One side of our four-wheeled platform rocks on a cross shaft. Two supports carry that shaft's ends above a 4 mm steel floor plate. A 20 mm square frame tube runs under the plate, straight below the shaft, and must not be drilled; beside it the plate may be drilled and is open from below.

Datum: the floor's upper face, straight under the shaft's axis, midway between the supports. The shaft is 15.96 mm in diameter and 128 mm long, with its axis 30 mm up. It must neither turn nor slide in the supports; the bushes are in the hangers between them. Those hangers need 96 mm between the supports' inner faces. Each support takes up to 1,300 N down and 210 N fore and aft. When the platform drives sideways, a hanger's bush also presses outward on one support's inner face, at the shaft's height, with up to 420 N.

There is room for 25 mm of thickness outward from each inner face, 100 mm each way fore and aft, and 110 mm of height. The shaft goes in from the side, after the hangers. Ten supports a year, for dry indoor use.

At ten a year I mill the support from a block of 6061 in two set-ups and paint it; a casting would need a pattern and the same boring.

It is an upside-down T, 18 mm thick. The 16 mm bore goes right through, so the shaft slides in from outside, and the two supports are identical. The shaft fills 16 mm of its length, so the bearing pressure is 1,300 / (16 × 16) = 5.1 MPa.

An M5 set screw from the top locks the shaft. It presses the same way as the load, down into the bore.

The foot is 74 mm long and 8 mm thick, with an M6 bolt 28 mm to each side. The upright is 34 mm wide with a 4 mm fillet, which ends 21 mm from the middle; a 10 mm screw head begins at 23 mm, so it sits flat. The fore-and-aft force gives 210 × 30 / 56 = 113 N at each bolt. The sideways force weighs more, as it tips the foot over its edge, only 9 mm from the bolts: 420 × 30 / 9 = 1,400 N, or 700 N at each bolt. An M6 bolt of class 8.8 bears over 10 kN, so it holds.

The model, in CadQuery:

```python
"""Pedestal. x runs along the shaft, y fore and aft, z up. The origin lies on the floor under the shaft's axis, in the middle of this support's thickness: 57 mm from the point midway between the supports."""

import cadquery as cq

TUBE = 20
LOW_Z = 118
FLOOR_T = 4
PIVOT_Z = 172
PIVOT_D = 16
PEDESTAL_T = 18
PEDESTAL_HOLE = 28
CLEAR = {3: 3.4, 4: 4.5, 5: 5.5, 6: 6.6, 8: 9}
BOTH = (-1, 1)


def mirrored(points):
    return points + [(-p[0], *p[1:]) for p in points[::-1]]


FLOOR_Z = LOW_Z + TUBE + FLOOR_T

rise = PIVOT_Z - FLOOR_Z

pedestal = (
    cq.Workplane("YZ")
    .polyline(mirrored([(37, 0), (37, 8), (17, 8), (17, rise + 16)]))
    .close()
    .extrude(PEDESTAL_T / 2, both=True)
)
pedestal = pedestal.edges("|X and >Z").fillet(8)
pedestal = pedestal.faces(">Y or <Y").edges("|X and >Z").fillet(1)
pedestal = pedestal.edges(
    cq.selectors.BoxSelector((-PEDESTAL_T, -18, 7), (PEDESTAL_T, 18, 9))
).fillet(4)

# A seat with its lead-in.
pedestal = (
    pedestal.copyWorkplane(cq.Workplane("YZ", origin=(PEDESTAL_T / 2, 0, rise)))
    .pushPoints([(0, 0)])
    .cskHole(PIVOT_D, PIVOT_D + 0.8, 90)
)
pedestal = (
    pedestal.copyWorkplane(cq.Workplane("XY", origin=(0, 0, 8)))
    .pushPoints([(0, s * PEDESTAL_HOLE) for s in BOTH])
    .hole(CLEAR[6], 8)
)
pedestal = (
    pedestal.copyWorkplane(cq.Workplane("XY", origin=(0, 0, rise + 16)))
    .pushPoints([(0, 0)])
    .hole(5, 16)
)

result = pedestal
```
